Two depth cameras look forward from a recess in a pallet robot's nose. One part should hold them and close the recess. Sizes in mm: x from the centre line, y outward from the frame's front wall, z from the ground.

- The wall has M5 nuts at z 202, x 0 and ±170. Rubber-lined cable openings start at z 213.
- Cameras: 90 wide, 25 deep, 30 high, centred at x ±112, lenses at z 158. Each has two M4 threads in its base, 45 apart, and its lenses sit 16 above the base.
- The outer cover lies in front from y 71, but above its opening two edges inside it, at x ±120, come back to y 65. Its opening is 412 wide at z 140 and 376 wide at z 184, where it ends.
- Laser scanners look out below z 140.
- Dust and light knocks; 150 a year.

Holding the cameras and closing the recess can be one trough. Its back leg is screwed to the wall, the cameras stand on its floor, and the outer leg is the visible panel. It is 1.9 mm 5052 sheet, laser cut, bent twice and powder coated. A deep U like this needs a gooseneck punch.

The floor lies at z 140, just above the scanners' view, and puts the lenses at 158. The back leg ends at z 212, under the cable openings' trim. The outer leg stands at y 64, behind the cover. It rises to z 192, and the part is 430 wide, so it overlaps the opening at its top and sides.

The cameras sit 2 mm behind the outer leg, to clear the bend's inside radius. Their lenses are then 3.9 mm from the panel's face, and a slot 12 mm high leaves them about 57° up and down. The slots are 84 mm long. Two 10 mm round ports lie at x ±172.

The model, in build123d:

```python
"""Front camera panel. Here y runs outward from the robot's centre, and the front wall's outer face is at y = WALL_Y."""

from build123d import *

THIN = 1.9
SHEET = 3.04
PLATE = 4.76
BEND_R = {THIN: 2, SHEET: 3.2, PLATE: 5.5}  # inside radius on the brake
CLEAR = {3: 3.4, 4: 4.5, 5: 5.5, 6: 6.6, 8: 9}  # ISO 273 clearance holes
BODY_Z = 140
CAMERA_X, CAMERA_Z, CAMERA_SLOT, CAMERA_SIZE, CAMERA_PITCH = 112, 158, (84, 12), (90, 25, 30), 45
CAMERA_PANEL_X, CAMERA_PANEL_Y, CAMERA_PANEL_TOP, CAMERA_PANEL_BACK = 215, 638, 192, 212
CAMERA_PANEL_SCREWS = [(-170, 202), (0, 202), (170, 202)]
FRONT_PORTS, FRONT_PORT_D = [(-172, 168), (172, 168)], 10  # round holes beside the front cameras
WALL_Y = 574
SIDES = (1, -1)  # right (+x), left


def outline(points, radius=0):
    """A polygon, whichever way round its points run, with rounded corners."""
    turning = sum(a[0] * b[1] - b[0] * a[1] for a, b in zip(points, [*points[1:], points[0]]))
    with BuildSketch() as shape:
        Polygon(*(points if turning > 0 else points[::-1]), align=None)
        if radius:
            fillet(shape.vertices(), radius)
    return shape.sketch


def beside(path, distance):
    """The points of a line that runs at distance to the left of path."""
    ways = [(Vector(b) - Vector(a)).normalized() for a, b in zip(path, path[1:])]
    lefts = [Vector(-w.Y, w.X) for w in ways]
    shifts = [(a + b) / (1 + a.dot(b)) for a, b in zip([lefts[0], *lefts], [*lefts, lefts[-1]])]
    return [(p[0] + s.X * distance, p[1] + s.Y * distance) for p, s in zip(path, shifts)]


def bent(path, thickness, radius=None):
    """Section of a bent sheet that lies to the left of path, with this inside radius."""
    radius, other = radius or BEND_R[thickness], beside(path, thickness)
    with BuildSketch() as section:
        add(outline([*path, *other[::-1]]))
        for k in range(1, len(path) - 1):
            left_turn = (Vector(path[k]) - Vector(path[k - 1])).cross(Vector(path[k + 1]) - Vector(path[k])).Z > 0
            for corner, outside in ((path[k], left_turn), (other[k], not left_turn)):
                fillet(section.vertices().sort_by_distance((*corner, 0))[0], radius + thickness * outside)
    return section.sketch


CAMERA_Y = CAMERA_PANEL_Y - THIN - BEND_R[THIN] - CAMERA_SIZE[1] / 2
xs = (-CAMERA_X, CAMERA_X)
ports = FRONT_PORTS

with BuildPart() as panel:
    with BuildSketch(Plane.YZ):
        add(bent([(WALL_Y, CAMERA_PANEL_BACK), (WALL_Y, BODY_Z), (CAMERA_PANEL_Y, BODY_Z), (CAMERA_PANEL_Y, CAMERA_PANEL_TOP)], THIN))
    extrude(amount=CAMERA_PANEL_X, both=True)
    with BuildSketch(Plane.XZ.offset(-CAMERA_PANEL_Y)):
        with Locations([(x, CAMERA_Z) for x in xs]):
            SlotOverall(*CAMERA_SLOT)
        for spot in ports:
            with Locations(spot):
                Circle(FRONT_PORT_D / 2)
    extrude(amount=THIN, mode=Mode.SUBTRACT)
    with BuildSketch(Plane.XZ.offset(-WALL_Y)):
        with Locations(CAMERA_PANEL_SCREWS):
            Circle(CLEAR[5] / 2)
    extrude(amount=-THIN, mode=Mode.SUBTRACT)
    with Locations([(x + side * CAMERA_PITCH / 2, CAMERA_Y, BODY_Z) for x in xs for side in SIDES]):
        Cylinder(CLEAR[4] / 2, 2 * THIN, mode=Mode.SUBTRACT)

result = panel.part
```
